- Closes the rear end of a wheelchair's battery bay and ties the rear frame tubes and the caster rocker's pivot to it. 400 a year.
- Datum: the underside of the bay floor, on the centre line.
- Ahead of it: a folded steel channel, 268 wide outside, with walls 210 high.
- Behind it: two 40 mm tubes end square on its face, 37 either side and 45 up. A shelf channel 244 wide has its underside 170 up.
- The rocker's pivot boss, 40 mm across, enters on the centre line, 114 up, with a 24 mm spigot 6 long. A stay between the tubes, 123 behind the plate, holds the rear end of the pivot's bolt sideways and up and down, but lets it slide along its axis.
- A battery strap 30 wide is held to the front face by an M5 screw on the centre line, 232 up, reached from above the batteries.
- At the pivot: about 3 kN across and 1.5 kN along the axis when the casters stall at a kerb.
- A cover leaves 280 of height. Rain and road spray.

Everything here meets one flat plane, so a flat plate does the job. I cut it by laser from 6 mm S235 and weld it to channel, tubes, shelf and boss.

The plate is as wide as the channel and ends level with its walls. Only a 30 mm ear rises higher, to 241 mm, and carries the tapped M5 hole where a key reaches it over the batteries.

The pivot hole is 24.2 mm, so the spigot locates the boss before welding. 3 kN on 24 x 6 mm is 21 MPa. The 1.5 kN along the axis counts for more, since it bends the plate: on the 40 mm boss, in the middle of a disc 228 across that merely rests at its rim, it makes about 65 MPa. S235 yields at 235, so neither load asks anything special of the steel. An 8 mm hole in line with each tube vents its welded end. The four outer corners have a 3 mm radius.

The part in CadQuery (millimetres):

```python
"""Rear bulkhead. x runs across from the centre line, and y up from the ground, which is 82 below the datum; the front face is on z = 0."""

import math
import cadquery as cq

ROCKER_Z = 196
TUBE_BEND = 125
TUBE_Y = 171
TUBE_Z = 338
TUBE_TAIL_Y = 37
TUBE_TAIL_Z = TUBE_Z - math.sqrt((2 * TUBE_BEND) ** 2 - (TUBE_Y - TUBE_TAIL_Y) ** 2)
BULKHEAD = 6
BAY_Y = 134
BAY_Z = 82
BAY_WALL_Z = 292
ROCKER_CORE_D = 24

STRAP_SCREW_Z = 314
STRAP_WIDTH = 30


def strap_ear():
    """It rises from a wall of the bay, so that the strap's screw is reached above the batteries."""
    half = [(STRAP_WIDTH / 2, BAY_WALL_Z), (STRAP_WIDTH / 2, STRAP_SCREW_Z + 9)]
    return [*half, *[(-x, y) for x, y in half[::-1]]]


def make_rear_bulkhead():
    vents = [(side * TUBE_TAIL_Y, TUBE_TAIL_Z) for side in (-1, 1)]
    return (
        cq.Workplane("XY")
        .polyline([(-BAY_Y, BAY_Z), (BAY_Y, BAY_Z), (BAY_Y, BAY_WALL_Z), *strap_ear(), (-BAY_Y, BAY_WALL_Z)])
        .close()
        .extrude(BULKHEAD)
        .edges("|Z and (<X or >X)")
        .fillet(3)
        .edges("|Z and >Y")
        .fillet(6)
        .pushPoints([(0, STRAP_SCREW_Z)])
        .circle(5 / 2)
        .cutThruAll()
        .pushPoints(vents)
        .circle(8 / 2)
        .cutThruAll()
        .pushPoints([(0, ROCKER_Z)])
        .circle((ROCKER_CORE_D + 0.2) / 2)
        .cutThruAll()
    )


result = make_rear_bulkhead()
```
